Join a robot's forearm tube to the side port of its wrist joint. Ten a year, outdoors.

Datum: the port's face, positive toward the tube.
- Port: a 56 mm bore 6 mm deep, and eight M3 threads on a 66 mm circle. The joint behind is closed, and the tube is fixed on first, so screws can be turned only from the side.
- An M3 set screw comes radially through the port's wall at -3 mm, midway between two of the threads, to stop any turning.
- Tube: 80 mm outside, its end at 14.5 mm, bored to 75 mm for 21 mm. A 4 mm dowel passes its wall 10 mm from that end, opposite the set screw.
- A slit cover ring, 77 mm inside and 80 outside, ends at 12.5 mm; a rubber band 4 mm wide seals on 76 mm beside the port.
- Cables with their plugs pass through.
- Moment: 55 N m at most.

The screws can't be driven along the arm, so they are set in the port beforehand. The flange, 5 mm thick, has eight keyholes: it passes over the heads through 6.8 mm openings, turns 12°, and the 3.4 mm slots lie under them. A groove 4.5 mm wide, down to 56 mm, lets a spanner reach the heads from the side.

At 55 N m the most loaded screw carries 4 x 55 / (8 x 0.066) = 420 N. The groove's neck, 56 by 44 mm, sees 5 MPa, so aluminium is ample.

Nearly all of it is round, hence turned, with the keyholes milled. A 55.9 mm pilot centres it in the port and has a small hole for the set screw. A 74.9 mm spigot, 20 mm long, is bonded into the tube with 0.05 mm of glue all round; the dowel fixes its angle. Lands of 76 and 77 mm carry band and cover ring. The 44 mm bore passes the plugs.

The part in build123d (millimetres):

```python
"""Forearm end."""

from collections import namedtuple
from math import cos, radians, sin
from types import SimpleNamespace
from build123d import *

PILOT_PLAY = 0.12
DOWEL_GRIP = 0.01
PITCH = {2: 0.4, 2.5: 0.45, 3: 0.5, 4: 0.7, 5: 0.8, 6: 1, 8: 1.25, 12: 1.75}
CLEAR = {2: 2.4, 2.5: 2.9, 3: 3.4, 4: 4.5, 5: 5.5, 6: 6.6, 8: 9}
BOARD = 1.6
MICRO_FIT_PEGS, NANO_FIT_PEGS = (3, 5.15, (0,)), {3: (1.7, 3.75, (-2.5, 2.5)), 4: (1.7, 3.75, (-1.25, 1.25))}  # a header's pegs: diameter, behind its mouth, aside
DRILL_POINT = 0.3  # in diameters
UPPER_TUBE_D = 94
FORE_TUBE_D = 80
SPIGOT = 20
SOCKET_WALL, GLUE_PLAY, LINK_PIN, LINK_PIN_L = 2.5, 0.1, 4, 8  # the tubes' bored ends, and the dowel that clocks each
RING_WALL = 1.5
KEYHOLE_TURN = 12
LOCK_DEPTH = 2.5
RING_HUB = 4.5
LARGE = SimpleNamespace(
    name="Large", d=120, port=68, out=72.5, skirt=62, seam=45, top=79, cap_edge=8, band=2.5, stretch=1, post_r=48,
    wall=4.5, port_ring=13, port_hole=50, pilot=90, pilot_l=9, lock=5, lock_l=16, lock_at=4.5, seat_ring=13.5, case_flange=4,
    m=4, n=12, keyhole_pcd=102, keyhole=8.6, flange=6, coupling_screw=14, flange_screw=12, reducer_screw=20,
    reducer_d=110, reducer_flange=9, reducer_pcd=102, body=90, body_depth=27.5, out_z=21, out_d=76, out_pcd=62, out_m=5, out_n=12, boss=40,
    input_d=42, input_pcd=32, input_m=3, input_screw=30, hollow=22, shaft_bore=17,
    tube=16, tube_bore=14, tube_seat=18, tube_bearing="6703", tube_bearing_z=6,
    stator=85, stator_bore=63, stack=23, stack_z=-11, winding=5.5, rotor_bore=51, barrel=91, case_d=78, case_end=30, bearing="6804", bearing_z=20,
    brake_d=65, brake_h=19, brake_pcd=56, brake_screw=25, lead_r=34, lead_hole=8,
    post_foot=27, post=35, cap_post=8, board_d=104, board_hole=14, tie_r=36,
    sockets={"J1": (-22, 0, 0), "J2": (34, 16, -90), "J3": (-14, -36, 0), "J4": (11, -35, 180), "J5": (0, 21, -90)},  # each mouth's x, y and direction
    pegs={"J1": MICRO_FIT_PEGS, "J2": MICRO_FIT_PEGS, "J5": NANO_FIT_PEGS[4]},
    rated=87, peak=200, speed=150,
)
SMALL = SimpleNamespace(
    name="Small", d=80, port=46, out=56.5, skirt=47, seam=30.5, top=61, cap_edge=5, band=4, stretch=1.6, post_r=32,
    wall=4, port_ring=9, port_hole=34, pilot=56, pilot_l=5.5, lock=3, lock_l=12, lock_at=3, seat_ring=10.5, case_flange=3,
    m=3, n=8, keyhole_pcd=66, keyhole=6.8, flange=5, coupling_screw=10, flange_screw=12, reducer_screw=25,
    reducer_d=70, reducer_flange=16, reducer_pcd=64, body=54, body_depth=2, out_z=24, out_d=46, out_pcd=36, out_m=4, out_n=8, boss=22,
    input_d=27, input_pcd=22, input_m=2, input_screw=25, hollow=14, shaft_bore=12,
    tube=11, tube_bore=9, tube_seat=13, tube_bearing="6701", tube_bearing_z=-7,
    stator=50, stator_bore=35, stack=14, stack_z=-15, winding=4, rotor_bore=26, barrel=57, case_d=57, case_end=13, bearing="6802", bearing_z=6,
    brake_d=42, brake_h=14, brake_pcd=34, brake_screw=16, lead_r=24, lead_hole=6,
    post_foot=20, post=22, cap_post=10, board_d=71, board_hole=10, tie_r=25,
    sockets={"J1": (-15, 7.5, 0), "J2": (20.5, 9, -90), "J3": (-10, -22, 0), "J4": (6.5, -21.5, 180)},
    pegs={"J1": NANO_FIT_PEGS[4], "J2": NANO_FIT_PEGS[4], "J3": NANO_FIT_PEGS[3]},
    rated=25, peak=55, speed=180,
)
for size in (LARGE, SMALL):
    size.port_d = size.d - 2 * RING_WALL
    size.rim = size.port_d - 1
    size.out_face = size.flange - size.out
    size.seat = size.out_face + size.out_z
    size.ledge = size.seat + size.case_flange
    size.input_end = size.seat + size.body_depth + 6
    size.shoulder = size.stack_z + size.stack + 2
    size.brake_top = size.case_end + size.brake_h
    size.board_z = size.post_foot + size.post
    size.pilot_depth = size.pilot_l + 0.5
    size.shaft_end = size.brake_top + 0.5 + RING_HUB
    size.cap_seat = size.board_z + BOARD + size.cap_post
    size.gap = size.out - size.skirt + 3
    size.well, size.case_pilot = size.reducer_d + 2, size.body + 4
CUT = Mode.SUBTRACT
Y = Vector(0, 1, 0)
Z = Vector(0, 0, 1)
Bore = namedtuple("Bore", "at along d depth kind", defaults=["through"])  # kind: through, blind, flat, reamed, reamed blind, tapped, tapped through


def polar(radius, angle):
    return radius * cos(radians(angle)), radius * sin(radians(angle))


def outline(points):
    """A closed sketch through (u, v) or (u, v, corner radius)."""
    with BuildSketch(mode=Mode.PRIVATE) as sketch:
        turning = sum(a[0] * b[1] - a[1] * b[0] for a, b in zip(points, [*points[1:], points[0]]))
        Polygon(*[p[:2] for p in points][:: 1 if turning > 0 else -1], align=None)
        for u, v, radius in (p for p in points if len(p) == 3):
            fillet(sketch.vertices().sort_by_distance((u, v, 0))[0], radius)
    return sketch.sketch


def prism(sketch, start, end, plane=Plane.XY, mode=Mode.ADD):
    extrude(plane.offset(start) * sketch, end - start, dir=plane.z_dir, mode=mode)


def turned(points, mode=Mode.ADD):
    """Revolves the section through (diameter, z) or (diameter, z, chamfer) about z."""
    spots, section = [Vector(p[0] / 2, p[1]) for p in points], []
    for k, (point, spot) in enumerate(zip(points, spots)):
        beside = (spots[k - 1], spots[(k + 1) % len(spots)])
        section += [spot + (other - spot).normalized() * point[2] for other in beside] if len(point) == 3 else [spot]
    revolve(Plane.XZ * outline([(p.X, p.Y) for p in section]), Axis.Z, mode=mode)


def drill(holes):
    """Cuts the holes. A blind thread has its core hole three pitches deeper."""
    tools = []
    for hole in holes:
        plane = Plane(hole.at, z_dir=hole.along)
        tools.append(Solid.make_cylinder(hole.d / 2, hole.depth, plane))
        if hole.kind == "blind":
            tools.append(Solid.make_cone(hole.d / 2, 0, DRILL_POINT * hole.d, plane.offset(hole.depth)))
        if hole.kind == "tapped":
            tools.append(Solid.make_cylinder((hole.d - PITCH[hole.d]) / 2, 3 * PITCH[hole.d], plane.offset(hole.depth)))
    add(tools, mode=CUT)


def lock_hole(s, way):
    return Bore(way * s.pilot / 2 - Z * s.lock_at, -way, s.lock + 0.1, LOCK_DEPTH, "blind")


def keyhole_angles(s):
    """Where each screw sits, and where its head comes through."""
    return [((k + 0.5) * 360 / s.n, (k + 0.5) * 360 / s.n + KEYHOLE_TURN) for k in range(s.n)]


def keyholes(s):
    with BuildSketch(mode=Mode.PRIVATE) as sketch:
        for home, entry in keyhole_angles(s):
            SlotArc(Edge.make_circle(s.keyhole_pcd / 2, start_angle=home, end_angle=entry), CLEAR[s.m])
            with Locations(polar(s.keyhole_pcd / 2, entry)):
                Circle(s.keyhole / 2)
    return sketch.sketch


UPPER_SPIGOT, FORE_SPIGOT = (d - 2 * SOCKET_WALL - GLUE_PLAY for d in (UPPER_TUBE_D, FORE_TUBE_D))
FORE_END_H = SMALL.gap + 2


def link_pin(d, z, way=Y):
    """The hole of the dowel that clocks a spigot in a tube of that diameter."""
    return Bore(way * d / 2 + Z * z, -way, LINK_PIN - DOWEL_GRIP, LINK_PIN_L, "reamed")


FORE_END_PINS = [lock_hole(SMALL, Y), link_pin(FORE_TUBE_D, FORE_END_H + SPIGOT / 2, -Y)]

s, spigot = SMALL, FORE_SPIGOT
with BuildPart() as end:
    turned([(44, -s.pilot_l, 0.5), (s.pilot - PILOT_PLAY, -s.pilot_l, 0.6), (s.pilot - PILOT_PLAY, 0), (s.rim, 0, 0.3), (s.rim, s.flange), (56, s.flange), (56, s.gap - 3), (s.port_d, s.gap - 3),
            (s.port_d, s.gap), (FORE_TUBE_D, s.gap), (FORE_TUBE_D, FORE_END_H), (spigot, FORE_END_H), (spigot, FORE_END_H + SPIGOT, 1), (spigot - 6, FORE_END_H + SPIGOT, 0.5),
            (spigot - 6, FORE_END_H + 1), (44, FORE_END_H + 1, 0.5)])
    prism(keyholes(s), 0, s.flange, mode=CUT)
    drill(FORE_END_PINS)

result = end.part
```
